The nose of our small survey aircraft is a tube in two halves, left and right, that meet edge to edge on the centre line. The walls are only 1.2 mm thick. Please design the piece that bridges the upper seam from inside.

Stations are measured aft from the spinner's tip. The outside of the shell is, as half width and height above the thrust line: 25.3 and 25.3 mm at station 50, 29.7 and 29.7 at 62, 37 and 36 at 90, 45.5 and 43 at 140. Sections are close to elliptical. The motor mount ends at 50 and a hatch frame begins at 137. A motor bell of 35 mm diameter turns on the thrust line from 54 to 81.

Motor torque puts up to 0.12 N/mm of shear along the seam. The left half is fitted out first, then the right half closes over your piece blind. We need 200 a year.

Two 1.2 mm edges give almost no area for glue, so a strip behind them has to carry the joint. I make it 14 mm wide. Half is bonded into the left shell, and the other 7 mm stands out as a ledge that guides the right shell as it closes.

It is polycarbonate, like a thin shell itself: formed over a tool and then trimmed. Forming gives it both curvatures of the nose, which a flat strip would have to be forced into. The outer face lies 1.4 mm inside the skin, which is the wall plus 0.2 mm for glue.

At 0.12 N/mm, a 7 mm glued width sees about 0.02 MPa, so strength does not set the thickness. I use 0.75 mm, which leaves more than 6 mm to the turning motor bell. The strip runs from station 53 to 135, so it stops 3 mm short of the motor mount and about 2 mm short of the hatch frame.

The model, in build123d:

```python
"""Nose lap."""

import math
from bisect import bisect
from functools import cache
from build123d import *

BOND = 0.2  # glue line to the inside of a shell
POD = [  # station, half width, crest, keel, fullness above, fullness below
    (41, 21, 21, 21, 2, 2), (50, 25.3, 25.3, 25.3, 2, 2), (62, 29.7, 29.7, 29.7, 2, 2), (90, 37, 36, 38, 2.1, 2.2),
    (140, 45.5, 43, 48, 2.2, 2.4), (200, 52, 48.5, 56, 2.3, 2.6), (270, 57, 52.5, 63, 2.3, 2.9), (350, 59, 54, 69, 2.3, 3.2),
    (430, 58, 53, 72, 2.3, 3.3), (520, 54, 48, 71, 2.3, 3), (600, 46.5, 41, 64, 2.2, 2.6), (680, 36.5, 32.5, 51, 2.1, 2.3),
    (760, 26.5, 24, 36, 2.1, 2.1), (840, 19, 17.8, 24, 2.3, 2), (920, 14.5, 14.2, 17, 2.5, 2), (1021, 11.5, 10.5, 12, 2.5, 2)]
POD_WALL = 1.2
KEEL_WALL = 1.05
POD_DRAFT = 0.035
INSIDE, KEEL_INSIDE = POD_WALL + BOND, KEEL_WALL + BOND
LAP_HALF, LAP_THICK = 7, 0.75
NOSE_LAP = (53, 135, 1)


def steps(start, end, count):
    return [start + (end - start) * k / count for k in range(count + 1)]


def blend(rows, at):
    """The values of a table between its rows, on a smooth curve."""
    k = min(max(bisect([row[0] for row in rows], at) - 1, 0), len(rows) - 2)

    def rate(j, i):
        p, q, r = rows[min(max(j, 1), len(rows) - 2) - 1:][:3]
        before, after = (q[i] - p[i]) / (q[0] - p[0]), (r[i] - q[i]) / (r[0] - q[0])
        return before + (after - before) * (2 * rows[j][0] - p[0] - q[0]) / (r[0] - p[0])

    a, b = rows[k], rows[k + 1]
    h = b[0] - a[0]
    t = (at - a[0]) / h
    return [(1 - t) ** 2 * ((1 + 2 * t) * a[i] + t * h * rate(k, i)) + t * t * ((3 - 2 * t) * b[i] + (t - 1) * h * rate(k + 1, i))
            for i in range(1, len(a))]


def curve(points):
    return Edge.make_spline(points, parameters=list(range(len(points))))


def closed(*runs):
    """A wire through runs of points: a spline along each run, a straight line from one run to the next."""
    edges = []
    for run, following in zip(runs, runs[1:] + runs[:1]):
        if len(run) > 1:
            edges.append(curve(run))
        if (run[-1] - following[0]).length > 1e-6:
            edges.append(Edge.make_line(run[-1], following[0]))
    return Wire(edges)


def block(x0, x1, y0, y1, z0, z1):
    return Solid.make_box(x1 - x0, y1 - y0, z1 - z0, Plane((x0, y0, z0)))


def pod_point(y, turn, inset=0.0):
    """A point of the fuselage at station y; turn runs from the crest over the left flank to the keel at 180."""
    row, ahead, behind = (blend(POD, y + step) for step in (0, -1, 1))
    wide, crest, keel = (row[i] - inset * math.hypot(1, (behind[i] - ahead[i]) / 2) for i in range(3))
    s, c = math.sin(math.radians(turn)), math.cos(math.radians(turn))
    high, full = (crest, row[3]) if c > 0 else (keel, row[4])
    reach = (abs(s) ** full + abs(c) ** full) ** (-1 / full)
    x = wide * reach * s
    return Vector(x, y, (high - POD_DRAFT * (full - 2) * abs(x)) * reach * c)


@cache
def pod_body(inset, front, back):
    stations = steps(front, back, max(round((back - front) / 18), 3))
    return Solid.make_loft([closed([pod_point(y, turn, inset) for turn in steps(-180, 180, 40)]) for y in stations])


def lap_body(lap, sunk=0.0):
    front, back, side = lap
    return pod_body((INSIDE if side > 0 else KEEL_INSIDE) + sunk, front - 8, back + 8)


lap = NOSE_LAP

front, back, side = lap
with BuildPart() as strip:
    add(block(-LAP_HALF, LAP_HALF, front, back, *sorted((0, side * 80))))
    add(lap_body(lap), mode=Mode.INTERSECT)
    add(lap_body(lap, LAP_THICK), mode=Mode.SUBTRACT)

result = strip.part
```
